- This shaft carries the cutter and the motor's rotor in a router spindle at 24,000 rpm.
- Positions are in mm from the tool end.
- 0: ER20 collet and M25 x 1.5 nut to ISO 15488, shanks up to 13 mm. Taper run-out at most 0.01 mm. A spanner must hold the shaft between this nut and the locknut.
- 35.5 to 46.5: M25 x 1.5 locknut.
- 46.5 to 78.5: two 25 mm bore bearings and a spacer, clamped by the locknut.
- 79.5 to 82.5: housing hole, 31 mm.
- 90.5 to 210.5: rotor stack and balance rings, 22 mm bore, shrunk on from the rear.
- 235.5 to 253.5: two 15 mm bore bearings, clamped by a left-hand M8 screw in the shaft's end.
- Loads: 300 N sideways at the tool end, 300 N along the axis, 1.27 N m.
- Dust and chips at the nose.
- 2,000 a year.

Running true decides how this is made: turned from 42CrMo4, nitrided for a hard surface, then ground on its journals and seats.

The taper is 20 mm at the mouth and 8° a side. It runs into a 13.2 mm bore, 36 mm deep from the end, which clears a 13 mm shank. Two flats, 19 mm apart, take the spanner.

A 30 mm collar gives the front bearings a shoulder. Behind it the shaft steps down to 26, 22.03, 19 and 15.002 mm, so everything fitted from the rear passes over the smaller parts. Both journals stop 0.5 mm short of their bearings' outer faces, so locknut and screw clamp the rings and not the shaft. Undercuts let the wheel grind up to each shoulder.

Bending is worst in the 21.6 mm undercut ahead of the rotor. The side load puts 300 x 62.5 / 182 = 103 N on the rear pair, 154 mm away: 103 x 154 / 989 = 16 MPa, which is low for this steel.

CAD program (CadQuery, mm):

```python
"""Shaft."""

from math import radians, tan

import cadquery as cq

NOSE_L = 16
ROTOR_FIT = 0.03
UNDERCUT, UNDERCUT_W = 0.4, 1.5  # at the shoulders of ground seats
FRONT_BORE = 25
FRONT_W = 12
REAR_BORE = 15
REAR_W = 9
FRONT_AT = -5
SPACER_L = 8
REAR_AT = 184
JOURNAL_FIT = 0.002
COLLAR_AT = FRONT_AT + 2 * FRONT_W + SPACER_L
STACK_L = 90
STACK_AT = 54
BALANCE_L = 15
SHAFT_AT, NECK_D = -51.5, 22.5
ER_THREAD = 25
ER_THREAD_L = 13.5
ER_MOUTH = 20
ER_ANGLE = 8
TOOL_ROOM_D, TOOL_ROOM_L = 13.2, 36  # clears a 13 mm shank
ER_DEPTH = (ER_MOUTH - TOOL_ROOM_D) / 2 / tan(radians(ER_ANGLE))
FLATS_AF, FLATS_Z, FLATS_L = 19, 25, 9
COLLAR_D, ABUTMENT_D, ROTOR_BORE, TAIL_D, RELIEF_L = 30, 26, 22, 19, 3
NIP = 0.5  # the journals end short of the inner rings, so that locknut and screw clamp them
SHAFT_L = REAR_AT + 2 * REAR_W - NIP - SHAFT_AT
SHAFT_TAP = (8, 1.25, 16)

LOCK_Z, JOURNAL_Z, COLLAR_Z, ROTOR_Z, TAIL_Z = (at - SHAFT_AT for at in (-NOSE_L, FRONT_AT + NIP, COLLAR_AT, STACK_AT - BALANCE_L, REAR_AT))
ROTOR_END = ROTOR_Z + STACK_L + 2 * BALANCE_L + 1
FRONT_JOURNAL, ROTOR_SEAT, REAR_JOURNAL = FRONT_BORE + JOURNAL_FIT, ROTOR_BORE + ROTOR_FIT, REAR_BORE + JOURNAL_FIT
# (diameter, z): the outside from front to rear, then back along the axis and out through the collet seat
SHAFT = [(ER_THREAD - 2, 0), (ER_THREAD, 1), (ER_THREAD, ER_THREAD_L), (NECK_D, ER_THREAD_L + 1.25), (NECK_D, LOCK_Z - 1.25), (ER_THREAD, LOCK_Z),
         (ER_THREAD, JOURNAL_Z - RELIEF_L), (NECK_D, JOURNAL_Z - RELIEF_L), (NECK_D, JOURNAL_Z), (FRONT_BORE - 0.5, JOURNAL_Z), (FRONT_JOURNAL, JOURNAL_Z + 1),
         (FRONT_JOURNAL, COLLAR_Z), (COLLAR_D, COLLAR_Z), (COLLAR_D, COLLAR_Z + 8), (ABUTMENT_D, COLLAR_Z + 10), (ABUTMENT_D, ROTOR_Z),
         (ROTOR_SEAT, ROTOR_Z), (ROTOR_SEAT, ROTOR_END), (TAIL_D, ROTOR_END + 5), (TAIL_D, TAIL_Z),
         (REAR_JOURNAL, TAIL_Z), (REAR_JOURNAL, SHAFT_L - 0.5), (REAR_JOURNAL - 1, SHAFT_L),
         (0, SHAFT_L), (0, TOOL_ROOM_L), (TOOL_ROOM_D, TOOL_ROOM_L), (TOOL_ROOM_D, ER_DEPTH), (ER_MOUTH, 0)]
SHAFT_UNDERCUTS = [(d - UNDERCUT, z) for d, z in ((FRONT_BORE, COLLAR_Z - UNDERCUT_W), (ROTOR_BORE, ROTOR_Z), (REAR_BORE, TAIL_Z))]

shaft = (
    cq.Workplane("XZ")
    .polyline([(d / 2, z) for d, z in SHAFT])
    .close()
    .revolve(360, (0, 0), (0, 1))
)

for d, z in SHAFT_UNDERCUTS:
    shaft = shaft.cut(
        cq.Workplane("XY", origin=(0, 0, z)).circle(COLLAR_D / 2).circle(d / 2).extrude(UNDERCUT_W)
    )

flats_x = (FLATS_AF + NECK_D) / 2
shaft = shaft.cut(
    cq.Workplane("XY", origin=(0, 0, FLATS_Z))
    .pushPoints([(flats_x, 0), (-flats_x, 0)])
    .rect(NECK_D, NECK_D)
    .extrude(FLATS_L)
)

# A blind tapped hole; its core goes three pitches further.
tap_d, pitch, depth = SHAFT_TAP
shaft = (
    shaft.faces(">Z")
    .workplane(origin=(0, 0, SHAFT_L))
    .cboreHole(tap_d - pitch, tap_d, depth, depth + 3 * pitch)  # left-hand
)

result = shaft
```
